Air is drawn up through a turning wheel into the body of a window robot. Seal the gap between the two.

Datum: the body's flat underside, measured downward, on the wheel's axis. A round spigot, 82 mm across and 2 mm high, stands down from the body. The wheel's flat top is 3.5 mm below the datum and reaches out to 48.5 mm radius.

Inside the seal the pressure is 2.8 kPa below the room's. The wheel turns both ways at up to 70 rpm, and the seal may take at most 0.1 N·m from its drive. It meets water, dust and a little grease.

Each robot has two wheels; we need 200,000 seals a year. They should go on without glue or tools.

Suction can do the sealing if the lip points the right way. Mine slopes outward and down, so the room's pressure lies on its back and pushes it on to the wheel.

The ring is pressed in EPDM, which stands water and wear; the little grease must be of a kind that does not swell it. Its bore has a radius of 39.7 mm, 1.3 mm smaller than the spigot's, so it stretches on by about 3%. At a modulus of 4 MPa its section of 8.7 mm² then grips with 6.7 N all round, which at a friction of 0.5 holds 0.14 N·m: more than the 0.1 N·m that the seal may take from the drive. A bore only 0.3 mm smaller in radius than the spigot would grip with 1.5 N and hold 0.03 N·m, half of the drag worked out below, so the wheel could pull the ring round. The body is about 2.3 mm wide and as high as the spigot.

The lip is 0.9 mm thick and ends at 45.5 mm radius when free. Stretched on to the spigot it ends at about 46.7 mm, 1.8 mm inside the edge of the wheel's flat. Free, it hangs 4.0 mm below the body, so the wheel bends it up by 0.5 mm and it touches before the fan starts.

Suction loads the lip with about 2.8 kPa × 970 mm² = 2.7 N. Even at a friction of 0.5 that drags only 0.06 N·m. The lip's own bending adds to this and must be tested.

CAD program (build123d, mm):

```python
"""Wheel seal, about the wheel's axis. Z points up, and the body's underside lies at z = 20.

It is stretched over its spigot. The thin lip points outward, so that the suction lays it on the wheel; at a friction of 0.5 that drags 0.06 N m, and the lip's own bending adds to it.
"""

from build123d import *

ADD = Mode.ADD
WHEEL_TOP_Z = 16.5
SEAL_R, SEAL_W, SEAL_T, SEAL_LIP_R, SEAL_LIP_T, SEAL_FLEX = 41.0, 2.3, 2.0, 45.5, 0.9, 0.5  # the wheel bends the seal's lip up by SEAL_FLEX
SEAL_STRETCH = 1.3  # the free bore is this much smaller in radius than the spigot, SEAL_R, so that the wheel can't pull the ring round
BASE_Z = 20.0


def turned(*corners, mode=ADD):
    """A section of (radius, z) corners, turned about Z."""
    with BuildSketch(Plane.XZ) as s:
        Polygon(*corners, align=None)
    revolve(s.sketch.faces(), Axis.Z, mode=mode)


inner = SEAL_R - SEAL_STRETCH
outer, foot, tip = inner + SEAL_W, BASE_Z - SEAL_T, WHEEL_TOP_Z - SEAL_FLEX
with BuildPart() as p:
    turned((inner, BASE_Z), (outer, BASE_Z), (outer, foot + SEAL_LIP_T + 0.2), (SEAL_LIP_R + 0.25, tip + SEAL_LIP_T), (SEAL_LIP_R, tip), (outer - 0.2, foot), (inner, foot))

result = p.part
```
